A cover is needed over a mixer's motor, to keep off rain and splashed concrete. Measure from the deck's top, the motor's centre plane and the cover's front edge. The motor reaches 226 mm back and 259 mm up, where its terminal box is 100 mm wide; its mount reaches 110 mm to the left and 120 mm to the right. On the left a fixed panel, 218 mm high and from 3 to 137 mm back, stands 133 mm out, with a switch of 104 × 60 mm, and screws at 90 × 76 mm, centred 70 mm back and 165 mm up. M6 holes in the deck lie 24 and 94 mm back, 150 mm to each side; frame tubes begin at 168 mm. A vented sheet will close the rear; the belt guard, whose back is cut out for the motor and stands 2 mm ahead of the front edge, closes the front. The cover comes off rearward, past the switch. 500 a year.

It carries nothing, so 1 mm DC01 sheet is enough, laser cut and folded from one blank, then painted. The section is a tunnel 270 mm wide with its top 274 mm above the deck. The top corners are folded as 46 mm chamfers, which stiffen the sheet and shed water.

Coming off past the switch decides the left side. A slot 92 mm high runs 124 mm back from the front edge, open at the front, so the hood slides away without touching switch, screws or wires. The fixed panel, 1.5 mm inside, closes the slot but for the front 3 mm.

Two feet, 105 mm long, are folded outward at the front for the four bolts, and end 5 mm short of the frame tubes. Behind them the sides stop 6 mm above the deck, so that water can run out.

The part in OpenSCAD (millimetres):

```openscad
// Hood. x runs forward, y to the left and z up: the front edge is at x = -422, the motor's centre plane at y = 0 and the deck's top at z = 220.

$fn = 96;
eps = 0.01;

DECK_Z = 220;
COVER_T = 1;
COVER_R = 1.5;
HOOD_X = -671;
HOOD_L = 249;
HOOD_Y = 135;
HOOD_Z = 494;
HOOD_CHAMFER = 46;
HOOD_GAP = 6;  // it stands on two folded feet
HOOD_TAB = 28;
TAB_L = 105;
HOOD_BOLTS = [for (x = [-446, -516], y = [-150, 150]) [x, y]];
SWITCH_AT = [-492, 385];
HOOD_SLOT = [248, 92];  // open to the front, so that the hood slides off past the switch
M6 = 6.6;

margin = 20;  // spare material around the profile, trimmed off again

// The sharp corners of one face of the sheet, from the foot to the top: side is 1 outside, -1 inside.
function hood_half(side) =
    let (
        t = side * COVER_T / 2,
        miter = t * tan(22.5),
        foot_z = DECK_Z + COVER_T / 2 + t
    )
    [
        [HOOD_Y + HOOD_TAB + margin, foot_z],
        [HOOD_Y + t, foot_z],
        [HOOD_Y + t, HOOD_Z - HOOD_CHAMFER + miter],
        [HOOD_Y - HOOD_CHAMFER + miter, HOOD_Z + t]
    ];

// Everything below one face of the sheet, with its bends rounded.
module below_face(side) {
    half = hood_half(side);
    floor_y = HOOD_Y + HOOD_TAB + margin;
    // the feet fold the other way from the bends above them
    r_top = COVER_R + (side > 0 ? COVER_T : 0);
    r_foot = COVER_R + (side > 0 ? 0 : COVER_T);

    offset(r = -r_foot) offset(delta = r_foot)
        offset(r = r_top) offset(delta = -r_top)
            polygon(concat(
                [[floor_y, DECK_Z - margin]],
                half,
                [for (i = [len(half) - 1 : -1 : 0]) [-half[i][0], half[i][1]]],
                [[-floor_y, DECK_Z - margin]]
            ));
}

module outline() {
    width = 2 * (HOOD_Y + HOOD_TAB);
    intersection() {
        difference() {
            below_face(1);
            below_face(-1);
        }
        translate([-width / 2, DECK_Z - margin / 2])
            square([width, HOOD_Z - DECK_Z + margin]);
    }
}

module piece() {
    translate([HOOD_X, 0, 0])
        rotate([90, 0, 90])
            linear_extrude(HOOD_L)
                outline();
}

// the sides stand clear of the deck behind the feet
module gap() {
    translate([HOOD_X - eps, -2 * HOOD_Y, DECK_Z - eps])
        cube([HOOD_L - TAB_L + eps, 4 * HOOD_Y, HOOD_GAP + eps]);
}

module bolts() {
    for (p = HOOD_BOLTS)
        translate([p[0], p[1], DECK_Z - eps])
            cylinder(d = M6, h = COVER_T + 2 * eps);
}

module slot() {
    translate([HOOD_X + HOOD_L, HOOD_Y, SWITCH_AT[1]])
        rotate([90, 0, 0])
            linear_extrude(2 * COVER_T, center = true)
                offset(r = 6) offset(delta = -6)
                    square(HOOD_SLOT, center = true);
}

difference() {
    piece();
    gap();
    bolts();
    slot();
}
```
